A plastic cover, 3 mm thick, wraps the display column of a delivery robot, and a decorative cheek clips on over each side. This part holds both to the steel locker wall behind. Heights count from the display's middle, depths forward from the wall.
- The cover's inner side faces are flat and stand 285 mm either side of the middle, from 15.5 to 77 mm depth.
- Cover screws: M4, at 35 mm depth, 298 mm above and below the middle.
- Cheek clips: barbed, for an 8 mm hole in 1 mm sheet, at 35 mm depth, at heights of -260, 0 and +260 mm.
- The screws go in from outside; there is no access behind once the cover is on.
- Each clip may be pulled sideways with 20 N.
- Another bracket begins 343 mm above the middle.
- Needed: 400 a year, for left and right.

All five fixings lie in one line, so a long angle serves them all. It is laser-cut and folded from 1 mm DC01, the thickness the clips grip, and welded to the locker wall by a 22 mm foot that points inward.

The leg lies against the cover's inner face and reaches 60 mm forward, which keeps it on the flat part. The length of 630 mm puts the outer screws 17 mm from the ends and stays below the next bracket.

Two 5.4 mm holes take clinch nuts, since nobody can hold a nut behind the cover. Three 8.2 mm holes take the cheek clips.

A 20 N pull at 35 mm gives 700 N mm at the fold. Spread over 70 mm of sheet, that is 60 MPa.

The holes are symmetrical about the middle, so the same piece, turned over, fits the other side.

The model, in FreeCAD:

```python
"""Fascia bracket. The origin is its heel, on the locker wall and level with the display's middle; forward is -y. Turned over, it serves the other side."""

import math

import FreeCAD as App
import Part
from FreeCAD import Vector

CLINCH_HOLE = {4: 5.4, 5: 6.4, 6: 8.7}
T = 1  # sheet of the bracket and of the locker wall
FIELD_Y, FIELD_HALF = 60, 362  # middle and half length of the lockers, along the robot
FIELD_FRONT = FIELD_Y - FIELD_HALF
REAR_RAIL_LIP = 22
BRACKET_HALF = 315
FASCIA_BRACKET_LEG = 60
FASCIA_SCREW_Y = -338
FASCIA_SCREW_DZS = (-298, 298)
CLIP_DZS = (-260, 0, 260)
CLIP_D = 8
LEFT = Vector(1, 0, 0)


def folded(leg, lip, t, z):
    """Section of a folded sheet, with its heel at the origin. The leg runs along -y and the lip along -x, the inside radius is t."""
    bend = Vector(-2 * t, -2 * t, z)
    middle = Vector(math.sqrt(0.5), math.sqrt(0.5), 0)
    a = Vector(0, -leg, z)
    b = Vector(0, -2 * t, z)
    c = Vector(-2 * t, 0, z)
    d = Vector(-lip, 0, z)
    e = Vector(-lip, -t, z)
    f = Vector(-2 * t, -t, z)
    g = Vector(-t, -2 * t, z)
    h = Vector(-t, -leg, z)
    return Part.Face(Part.Wire([
        Part.LineSegment(a, b).toShape(),
        Part.Arc(b, bend + middle * (2 * t), c).toShape(),
        Part.LineSegment(c, d).toShape(),
        Part.LineSegment(d, e).toShape(),
        Part.LineSegment(e, f).toShape(),
        Part.Arc(f, bend + middle * t, g).toShape(),
        Part.LineSegment(g, h).toShape(),
        Part.LineSegment(h, a).toShape(),
    ]))


def holes(places, d, reach=8):
    """Holes that run that far to both sides of their places."""
    return [Part.makeCylinder(d / 2, 2 * reach, place - LEFT * reach, LEFT) for place in places]


WALL_FACE = FIELD_FRONT - T

section = folded(FASCIA_BRACKET_LEG, REAR_RAIL_LIP, T, -BRACKET_HALF)
bracket = section.extrude(Vector(0, 0, 2 * BRACKET_HALF))
bracket = bracket.cut(holes([Vector(0, FASCIA_SCREW_Y - WALL_FACE, dz) for dz in FASCIA_SCREW_DZS], CLINCH_HOLE[4]))
bracket = bracket.cut(holes([Vector(0, FASCIA_SCREW_Y - WALL_FACE, dz) for dz in CLIP_DZS], CLIP_D + 0.2))

result = bracket
Part.show(result)
```
